This is the foundation of a platform whose slider floats on three 45 mm air pads, about 4 µm above this part's top face. The pads ride at radius 168 mm, at -90, 30 and 150°, and move 52 mm any way. The slider can also turn, which takes them up to 57 mm towards the M4 screws, where stops halt them.

Datum: middle of travel on the top face, x right, y back. Screws enter closed bushes of 8 x 12 (M4), 12 x 19 (M6) and 20 x 40 mm (M12).

- M4, in axes turned -90, 30, 150°: (74,0), (178,±109)
- M6, in axes turned -30, 90, 210°: (85,±25), (161,±25), (248,±22), (350,±26)
- M6 posts: (±132,-270), (±342,-270), (±267,-87), (±342,78), (±342,235), (±342,375), (±60,260)
- M12: (0,0); (±310,155), under pillars reaching x = ±375
- M12 feet below: (±280,290), (0,-220)

Footprint at most 820 x 710 mm. Everything else weighs 68 kg of 300 allowed. Room 19 to 21 °C. Ten a year.

A film of 4 µm needs a track that is flat to about a micrometre under each pad. Granite can be lapped that flat, and a scratch in it chips instead of raising a burr. The block is sawn, diamond-milled, drilled and lapped.

It is 750 mm wide, flush with the pillars' outer faces, and 710 mm deep, the most allowed. At 100 mm thick it weighs 0.75 x 0.71 x 0.1 x 2,900 = 154 kg. Twice the thickness would bring the platform to 376 kg.

Stone holds no fine thread, so every screw gets a bonded bush. The holes are 8.2, 12.2 and 20.2 mm across, which leaves 0.1 mm of epoxy all round. They are 1 mm deeper than the bushes: half sinks the bush below the face, half is for epoxy under it.

No hole disturbs the film. The nearest ones lie 94 mm from a pad's middle position, and the pad's rim reaches 57 + 22.5 = 79.5 mm towards them.

Three feet stand without rocking. The top and bottom edges have 2 mm chamfers against chipping.

CAD program (CadQuery, mm):

```python
"""Base."""

import cadquery as cq

INSERT = {4: (8, 12, 8.5), 6: (12, 19, 13.5), 12: (20, 40, 24)}  # diameter, length, thread
INSERT_SINK = 0.5  # as much again is left under each for the epoxy
INSERT_DEPTH = {m: length + 2 * INSERT_SINK for m, (_, length, _) in INSERT.items()}
GLUE = 0.1  # bond line
BASE_W, BASE_D, BASE_T, BASE_Y, BASE_EDGE = 750, 710, 100, 55, 2
FEET = [(-280, 290), (280, 290), (0, -220)]  # levelling feet, for a vibration-isolated table
SIDE_ANGLES, CORNER_ANGLES = (-30, 90, 210), (-90, 30, 150)
SIDES = [cq.Location((0, 0, 0), (0, 0, 1), a) for a in SIDE_ANGLES]  # motors, mirrors, heads: x outward
CORNERS = [cq.Location((0, 0, 0), (0, 0, 1), a) for a in CORNER_ANGLES]  # air bearings: x outward
BRIDGE_Y = 155
BOLT_X = 310
POST_X = 342
FRONT_POSTS = [(s * x, y) for s in (1, -1) for x, y in ((132, -270), (POST_X, -270), (267, -87), (POST_X, 78))]
HOSE_POST = (60, 260)
REAR_POSTS = [(s * x, y) for s in (1, -1) for x, y in ((POST_X, 235), (POST_X, 375), HOSE_POST)]
POSTS = FRONT_POSTS + REAR_POSTS
MOTOR_R = 123
COIL_PITCH = 50
CORE_SCREWS = [(-38, 0), (38, 0)]
BEARING_R = 168
CRESCENT_SCREWS = [(-94, 0), (10, -109), (10, 109)]
MOUNT_R = 218
MOUNT_SCREWS = [(x, s * y) for x, y in ((30, 22), (132, 26)) for s in (-1, 1)]


def spots(places, points):
    return [place * cq.Location((x, y, 0)) for place in places for x, y in points]


def plan(places):
    return [place.toTuple()[0][:2] for place in places]


COILS = spots(SIDES, [(MOTOR_R, s * COIL_PITCH / 2) for s in (-1, 1)])
MOUNTS = spots(SIDES, [(MOUNT_R, 0)])
BEARINGS = spots(CORNERS, [(BEARING_R, 0)])
BASE_INSERTS = {4: plan(spots(BEARINGS, CRESCENT_SCREWS)),
                6: plan(spots(COILS, CORE_SCREWS) + spots(MOUNTS, MOUNT_SCREWS)) + POSTS,
                12: [(-BOLT_X, BRIDGE_Y), (BOLT_X, BRIDGE_Y), (0, 0)]}


def insert_seats(z, points, m):
    return (
        cq.Workplane("XY", origin=(0, 0, z))
        .pushPoints(points)
        .circle(INSERT[m][0] / 2 + GLUE)
        .extrude(-INSERT_DEPTH[m])
    )


result = (
    cq.Workplane("XY", origin=(0, BASE_Y, -BASE_T))
    .box(BASE_W, BASE_D, BASE_T, centered=(True, True, False))
    .edges("|X or |Y")
    .chamfer(BASE_EDGE)
)
for m, points in BASE_INSERTS.items():
    result = result.cut(insert_seats(0, points, m))
result = result.cut(insert_seats(INSERT_DEPTH[12] - BASE_T, FEET, 12))
```
